A tether drum is driven at one end by a belt pulley. This piece closes that end of the barrel and is its shaft. Measure outward from the barrel's end face.

- Barrel: 47.6 mm outside, bored 42 mm for 12.5 mm; three M4 screws enter radially, 6 mm in.
- It holds one layer of 2.4 mm rope, which must not climb off when slack.
- A gearmotor 32 mm across lies parallel, 62 mm away.
- The belt idler's screw has its head, 8.5 mm across, at 0 to 5, 46 mm from the drum's axis; its slot lets it come 1.8 mm nearer.
- Bearing: 10 mm bore, 4.5 to 10.5, inner ring 13.8 across, in a plate from 6 to 12.35.
- Pulley: 14.5 to 33.5, clamped by a taper bush with 10 mm bore and a 3 x 3 x 14 key.
- Torque 4.5 N m, 5.7 peak; the belt pulls sideways with about 270 N.
- Three a year, used down to -30 °C.

Flange, spigot and shaft in one turned piece keep the pulley true to the barrel and leave only the three screws to carry torque to the barrel: 4.5 / 0.021 / 3 = 71 N each.

The belt pulls 16.5 mm outside the bearing's middle. That is 4.5 N m of bending on a 10 mm shaft, or 45 MPa, reversed at each turn, with 23 MPa of torsion on top. I choose 7075-T6 for its fatigue strength.

The flange is 78 mm across and 3 mm thick. It stands almost 13 mm above the rope and clears the motor by 7 mm. The head of the idler's screw is closer: 2.8 mm away, or about 1 mm at the near end of its slot, so the flange can't grow. A 13.5 mm step ends 0.15 mm short of the bearing, within the inner ring's width. The journal is 10.01 mm for a light press; beyond the plate the shaft drops to 9.98, so the bush slides on. The keyseat is 1.8 mm deep.

The spigot is hollowed to 25 mm, which saves about 14 g and leaves 8.5 mm of wall for the M4 threads.

CAD program (CadQuery, mm):

```python
"""Drum drive end."""

import cadquery as cq

LEAD = 0.5  # lead-in chamfer of seats and shaft ends
JOURNAL_PRESS = 0.01
SLIP, REGISTER_PLAY = 0.02, 0.05  # on the diameter
KEY_L = 14
KEY_PRESS = 0.02
GEAR_KEY = 3
GEAR_KEY_SINK = 1.8
WINCH_IN, WINCH_T = 66, 6.35
WINCH_OUT = WINCH_IN + WINCH_T
DRUM_L = 120
DRUM_FLANGE_D = 78
DRUM_FLANGE_T = 3
DRUM_SPIGOT_D, DRUM_SPIGOT_L, DRUM_HOLLOW, DRUM_SCREWS = 42, 12, 25, 3
DRUM_BEARING = (10, 22, 6, 25, 1.5)  # F6900
PULLEY_W = 19
PULLEY_AT = 74.5


def keyseat(floor, z, width):
    """A seat along z for a key, open toward +x."""
    return (
        cq.Workplane("YZ", origin=(floor, 0, z))
        .slot2D(KEY_L + 0.2, width - KEY_PRESS, 90)
        .extrude(width)
    )


def shaft(*steps):
    """The outer profile of a stepped shaft from (diameter, from, to), with a lead-in on each free edge."""
    profile = []
    for k, (d, z0, z1) in enumerate(steps):
        before, after = steps[k - 1][0] if k else 0, steps[k + 1][0] if k + 1 < len(steps) else 0
        profile += [(d / 2 - LEAD, z0), (d / 2, z0 + LEAD)] if d > before + 2 * LEAD else [(d / 2, z0)]
        profile += [(d / 2, z1 - LEAD), (d / 2 - LEAD, z1)] if d > after + 2 * LEAD else [(d / 2, z1)]
    return profile


JOURNAL_AT = WINCH_IN - DRUM_BEARING[4] - DRUM_L / 2 - 0.15
DRUM_STEPS = [
    (DRUM_SPIGOT_D - REGISTER_PLAY, -DRUM_SPIGOT_L, 0),
    (DRUM_FLANGE_D, 0, DRUM_FLANGE_T),
    (13.5, DRUM_FLANGE_T, JOURNAL_AT),
]
DRUM_DRIVE_END = shaft(
    *DRUM_STEPS,
    (DRUM_BEARING[0] + JOURNAL_PRESS, JOURNAL_AT, WINCH_OUT - DRUM_L / 2),
    (DRUM_BEARING[0] - SLIP, PULLEY_AT - DRUM_L / 2, PULLEY_AT + PULLEY_W + 1 - DRUM_L / 2),
)
DRUM_KEY = (DRUM_BEARING[0] / 2 - GEAR_KEY_SINK, PULLEY_AT + PULLEY_W / 2 + 2 - DRUM_L / 2)  # floor, middle


def drum_end(profile):
    body = (
        cq.Workplane("XZ")
        .polyline([(0, profile[0][1]), *profile, (0, profile[-1][1])])
        .close()
        .revolve(360, (0, 0, 0), (0, 1, 0))
    )
    hollow = (
        cq.Workplane("XY", origin=(0, 0, -DRUM_SPIGOT_L))
        .circle(DRUM_HOLLOW / 2)
        .extrude(DRUM_SPIGOT_L - 2)
    )
    body = body.cut(hollow)
    screw = (
        cq.Workplane("YZ", origin=(DRUM_SPIGOT_D / 4, 0, -DRUM_SPIGOT_L / 2))
        .circle(4 / 2)
        .extrude(DRUM_SPIGOT_D / 4)
    )
    for k in range(DRUM_SCREWS):
        body = body.cut(screw.rotate((0, 0, 0), (0, 0, 1), 360 * k / DRUM_SCREWS))
    return body


result = drum_end(DRUM_DRIVE_END).cut(keyseat(*DRUM_KEY, GEAR_KEY))
```
